A stepper motor drives a ball screw at 1:1 through an HTD belt, 5 mm pitch and 260 mm long, on 65 mm centres; this part sits on the motor's shaft. From the motor's mounting face, the 8 mm shaft has a step at 2.5 mm and ends at 30 mm, with a 2 mm key, 20 mm long, that stands 0.8 mm proud. The belt is 15 mm wide and centred at 20.25 mm, and its other pulley guides only the side away from the motor. A plate fills the first 9 mm, with an opening 26 mm wide round the shaft, and the housing behind it is 54 mm wide inside. The belt is set to 35 N a span. Torque is 1.12 N m at the rated load and 2.3 N m at stall, at up to 720 rpm. 500 a year, indoors.

Equal pulleys on a 260 mm belt need (260 − 2 × 65) / 5 = 26 teeth. The belt then pulls 54 N at the rated load, so its slack side keeps 8 N.

The blank is turned from 6061-T6, the teeth are milled and the keyway is broached. At stall the key presses with 2,300 / 4 = 575 N. Its straight sides are 18 mm long, but the M4 hole above it takes 3.5 mm out of the keyway's wall, which leaves 0.8 × 14.5 mm, or 50 MPa, which the alloy bears.

A hub, 24 x 8 mm, passes through the plate's opening and stops on the shaft's step. A 45 mm rim, 1.5 mm thick, guides the belt on the motor's side. The far side is open, so the belt slides on. The teeth are 18 mm long, and the pulley, 27.5 mm long in all, ends flush with the shaft.

Set screws in the hub would be hidden in the plate. The two M4 screws therefore lie in tooth grooves, below the belt: one bears on the key, the other on the shaft, seven teeth round.

CAD program (FreeCAD, mm):

```python
"""Motor pulley.

z = 0 is the hub's end, on the shaft's step, 2.5 mm from the motor's mounting face; z points away from the motor.
"""

import math
import FreeCAD as App
import Part
from FreeCAD import Vector

LEAD_IN = 0.5
EDGE = 0.3
TEETH = 26
BELT_PITCH = 5
PITCH_R = TEETH * BELT_PITCH / (2 * math.pi)
PULLEY_R = PITCH_R - 0.57
GROOVE_R, GROOVE_DEPTH, TOOTH_TIP_R = 1.65, 2.2, 0.45  # the HTD groove as one arc with two tip radii
HUB_D = 24
HUB_L = 8
TEETH_W = 18
RIM_D, RIM_T = 45, 1.5  # one flange each, on opposite sides of the belt, so that it slides on and off
PULLEY_L = HUB_L + RIM_T + TEETH_W
KEYS = {8: (2, 1.2, 1), 10: (3, 1.8, 1.4)}  # DIN 6885 A, by shaft: wide, sunk in the shaft, deep in the hub
SHAFT_D = 8
GROOVE_SCREWS = [(360 * k / TEETH, PULLEY_L - TEETH_W / 2) for k in (0, 7)]  # the motor pulley's, behind the plate where a key reaches them


def half_section(*points):
    """The face that a round piece is revolved from, through (diameter, z) points."""
    corners = [Vector(d / 2, 0, z) for d, z in points]
    return Part.Face(Part.makePolygon(corners + corners[:1]))


def revolved(*points):
    """The round piece about z with that half section."""
    return half_section(*points).revolve(Vector(0, 0, 0), Vector(0, 0, 1), 360)


def toothed_face(z):
    """The section through the teeth, at that height."""
    # one groove on +x: its arc's centre, and the centre of the tip radius on its +y side
    groove_x = PULLEY_R - GROOVE_DEPTH + GROOVE_R
    tip_r = PULLEY_R - TOOTH_TIP_R
    tip_x = (tip_r ** 2 + groove_x ** 2 - (GROOVE_R + TOOTH_TIP_R) ** 2) / (2 * groove_x)
    groove = Vector(groove_x, 0, 0)
    tip = Vector(tip_x, math.sqrt(tip_r ** 2 - tip_x ** 2), 0)

    outward = Vector(tip).normalize()
    inward = (groove - tip).normalize()
    tip_start = tip + inward * TOOTH_TIP_R
    tip_middle = tip + (outward + inward).normalize() * TOOTH_TIP_R
    tip_end = tip + outward * TOOTH_TIP_R

    def at(angle, point, side=1):
        turned = App.Rotation(Vector(0, 0, 1), angle).multVec(Vector(point.x, side * point.y, 0))
        return turned + Vector(0, 0, z)

    edges = []
    step = 360 / TEETH
    for k in range(TEETH):
        a = k * step
        edges += [
            Part.Arc(at(a, tip_end, -1), at(a, tip_middle, -1), at(a, tip_start, -1)).toShape(),
            Part.Arc(at(a, tip_start, -1), at(a, Vector(PULLEY_R - GROOVE_DEPTH, 0, 0)), at(a, tip_start)).toShape(),
            Part.Arc(at(a, tip_start), at(a, tip_middle), at(a, tip_end)).toShape(),
            Part.Arc(at(a, tip_end), at(a + step / 2, Vector(PULLEY_R, 0, 0)), at(a + step, tip_end, -1)).toShape(),
        ]
    return Part.Face(Part.Wire(edges))


bore = SHAFT_D
screws = GROOVE_SCREWS

key_w, _, key_depth = KEYS[bore]
teeth = toothed_face(HUB_L + RIM_T).extrude(Vector(0, 0, TEETH_W))
teeth = teeth.cut(revolved((2 * (PULLEY_R - LEAD_IN), PULLEY_L), (2 * (PULLEY_R + LEAD_IN), PULLEY_L),  # lead-in for the belt
                           (2 * (PULLEY_R + LEAD_IN), PULLEY_L - 2 * LEAD_IN)))
hub = revolved((0, 0), (HUB_D - 2 * EDGE, 0), (HUB_D, EDGE), (HUB_D, HUB_L),
               (RIM_D, HUB_L), (RIM_D, HUB_L + RIM_T - LEAD_IN), (RIM_D - 2 * LEAD_IN, HUB_L + RIM_T), (0, HUB_L + RIM_T))
wheel = hub.fuse(teeth).removeSplitter()
wheel = wheel.cut(revolved((0, 0), (bore + 2 * EDGE, 0), (bore, EDGE),
                           (bore, PULLEY_L - EDGE), (bore + 2 * EDGE, PULLEY_L), (0, PULLEY_L)))
wheel = wheel.cut(Part.makeBox(bore / 2 + key_depth, key_w, PULLEY_L, Vector(0, -key_w / 2, 0)))
for angle, z in screws:  # M4
    way = Vector(math.cos(math.radians(angle)), math.sin(math.radians(angle)), 0)
    wheel = wheel.cut(Part.makeCylinder(4 / 2, HUB_D, Vector(0, 0, z), way))

result = wheel
Part.show(result)
```
